A driverless truck charges itself by driving alongside a dock, whose two sprung contacts press on two contacts in the truck's side. Design the truck's contact. Two per truck, 600 a year.

Datum: the outer face of the insulating block that carries it, on the axis of its hole.

- Block: 12 mm thick, with an 8.2 mm hole; the second contact's axis is 50 mm away.
- Behind the block, in order: two M8 nuts of 6.8 mm, a cable lug 2 mm thick, and a lock nut of 9.2 mm.
- Dock contact: 10 mm across with a flat end, and up to 10 mm off centre in any direction.
- At least 12 mm of air between the two contacts.
- It may stand at most 10 mm proud of the block.
- 46 A at 25.6 V for over two hours, about twice a day, with sliding contact.

The dock's aim sets the head. A 10 mm contact that is 10 mm off centre reaches 15 mm from the axis, so the flat has to be at least 30 mm across. I make it 31 mm, on a head of 37 mm. That leaves 13 mm of air to the neighbour.

Head and stud are one piece of copper, turned and threaded. A steel screw through a copper disc would cost less copper, but it would add a joint in the current's path that can loosen and heat up. In the M8 thread's core, about 33 mm², 46 A is only 1.4 A/mm².

Block, nuts and lug take up 12 + 13.6 + 2 + 9.2 = 36.8 mm, so the stud is 39 mm long. The head is 3 mm thick. Its rim slopes at 45° all the way from 37 mm across at the block to the 31 mm flat, so that the dock's contact slides up onto it, however low it comes in. On a 6 mm head with only its top 2 mm sloped, the slope starts 4 mm above the block, and a sprung tip below that height catches on the upright edge.

CAD program (CadQuery, mm):

```python
"""Charging contact."""

import cadquery as cq

CONTACT_L = 39


def turned(profile):
    """A part revolved about z from corners (diameter, height)."""
    points = [(diameter / 2, height) for diameter, height in profile]
    return cq.Workplane("XZ").polyline(points).close().revolve(360, (0, 0), (0, 1))


CONTACT = [(0, -CONTACT_L), (6, -CONTACT_L), (8, 1 - CONTACT_L), (8, 0), (37, 0), (31, 3), (0, 3)]  # the rim slopes from the block up, so that no edge catches the dock's contact


def make_charging_contact():
    return turned(CONTACT)


result = make_charging_contact()
```
